An electronics tray hangs between the steel walls of a robot's hull, held at four points. This is the bracket at each point.

1. The wall's inner face is 34 mm outboard of the tray's screw.
2. The tray's underside sits 6 mm above the top edge of a 6 mm mild steel plate that backs the wall. The bracket may rest on that edge.
3. One M6 x 12 screw comes down through the tray, which is 6 mm thick with a 6.6 mm hole. There is no room for a spanner below.
4. Up to 30 N downward in jolts.
5. Inboard of the screw it may reach 20 mm, clear of cables.
6. It is joined to the hull for good, before painting. 240 a year.

A flat tab is enough here. At the wall, 30 N on a 34 mm lever is 1 N m, which makes 6 MPa in a section 30 wide and 6 thick. The screw sets the thickness: nobody can hold a nut below, so the lug is tapped M6, and 6 mm gives a thread one diameter long. It also fills the height between the backing plate's edge and the tray.

I cut it by laser from S235, since it is welded to steel of that kind, and it can share the backing plate's sheet. It is 44 mm long: 34 from screw to wall, and 10 beyond the screw. The two free corners are rounded to 6 mm, where cables and hands pass. The wall end stays square for the weld. The thread is masked when the hull is painted.

The part in build123d (millimetres):

```python
"""Tray lug."""

from build123d import *

HULL_Y = 178
HULL_T = 3
HULL_IN = HULL_Y - HULL_T
DOUBLER_T = 6
LUG_W = 30
TRAY_SCREW_Y = 141
TRAY_M = 6
CUT = Mode.SUBTRACT

with BuildPart() as lug:
    with BuildSketch() as plan:
        with Locations((0, (HULL_IN - TRAY_SCREW_Y - 10) / 2)):
            Rectangle(LUG_W, HULL_IN - TRAY_SCREW_Y + 10)
        fillet(plan.vertices().group_by(Axis.Y)[0], 6)
        Circle(TRAY_M / 2, mode=CUT)
    extrude(amount=DOUBLER_T)

result = lug.part
```
